Inside a motor's rear cover, loose leads lie next to a turning glass disc and nut. We need a part that shuts these in, together with their circuit board.

Datum: the ends of three standoffs, seen from outside, with the shaft axis at the centre. The M3 standoffs stand on a 64 mm circle at 55°, 180° and −55°.

- The board's upper face is 8 mm below the datum. It is 72 mm wide.
- The encoder's body, also 72 mm wide, starts 17.6 mm below the datum; overlap it a little.
- The shaft's end stays 2 mm below the datum.
- Plugs go in from outside at (0, −23), 13.9 × 4.5 mm, and at (24, −13), 5.9 × 4.5 mm.
- Leads need 6 mm above the part; the cover is 9.5 mm above the datum.

Air at 95 °C, no load. 5,000 a year.

A thin cup does it, moulded in PBT with 30% glass, which stays stiff at 95 °C and insulates the leads from the board.

The roof lies flat on the standoffs, held by M3 screws through three 3.4 mm holes. The standoffs are unevenly spaced, so the cup goes on one way only and its windows always meet the sockets.

The inside is 73 mm wide at the roof and opens by 1° a side, so the cup leaves the mould. It is 19.6 mm deep and laps 2 mm over the encoder's body. With a 1.5 mm wall the rim is 76.7 mm across.

The windows are 18 × 10 mm and 10 × 10 mm, about 2 mm longer than each plug at either end. The roof is also 1.5 mm thick, which leaves 8 mm above it for the leads.

CAD program (CadQuery, mm):

```python
"""Encoder cap. It shuts in the disc, the board and the turning nut. Its roof's inside is z = 0, and it is open toward -z."""

import math
import cadquery as cq

POST_PCD, POST_ANGLE, POST_L = 64, 55, 8  # unevenly spaced, so that board and cap go on one way only
BOARD_T = 1.6
SOCKET_PITCH = 2
FEEDBACK_SOCKET, SENSOR_SOCKET = (6, (0, -23)), (2, (24, -13))  # ways and place on the board
HOOD_ID, HOOD_WALL, HOOD_LAP, HOOD_DRAFT, HOOD_WINDOW = 73, 1.5, 2, 1, 10  # the encoder's cap
HOOD_H = 2 * POST_L + BOARD_T + HOOD_LAP
M3_HOLE = 3.4


def polar(r, degrees):
    return r * math.cos(math.radians(degrees)), r * math.sin(math.radians(degrees))


def lean(height, degrees):
    return height * math.tan(math.radians(degrees))


POST_PLACES = [polar(POST_PCD / 2, a) for a in (POST_ANGLE, 180, -POST_ANGLE)]

r, grown = HOOD_ID / 2, lean(HOOD_H, HOOD_DRAFT)
wall = [(0, 0), (r, 0), (r + grown, -HOOD_H), (r + grown + HOOD_WALL, -HOOD_H), (r + HOOD_WALL, HOOD_WALL), (0, HOOD_WALL)]
cap = (
    cq.Workplane("XZ")
    .polyline(wall)
    .close()
    .revolve(360, (0, 0), (0, 1))
    .edges(cq.selectors.RadiusNthSelector(0))  # the roof's inside corner
    .fillet(0.8)
    .faces(">Z")
    .edges("%CIRCLE")
    .fillet(0.8 + HOOD_WALL)
)

for ways, place in (FEEDBACK_SOCKET, SENSOR_SOCKET):  # the plugs go in through windows
    window = (
        cq.Workplane("XY")
        .box(SOCKET_PITCH * (ways - 2) + HOOD_WINDOW, HOOD_WINDOW, HOOD_WALL, centered=(True, True, False))
        .edges("|Z")
        .fillet(2)
        .translate((*place, 0))
    )
    cap = cap.cut(window)

cap = cap.cut(cq.Workplane("XY").pushPoints(POST_PLACES).circle(M3_HOLE / 2).extrude(HOOD_WALL))

result = cap
```
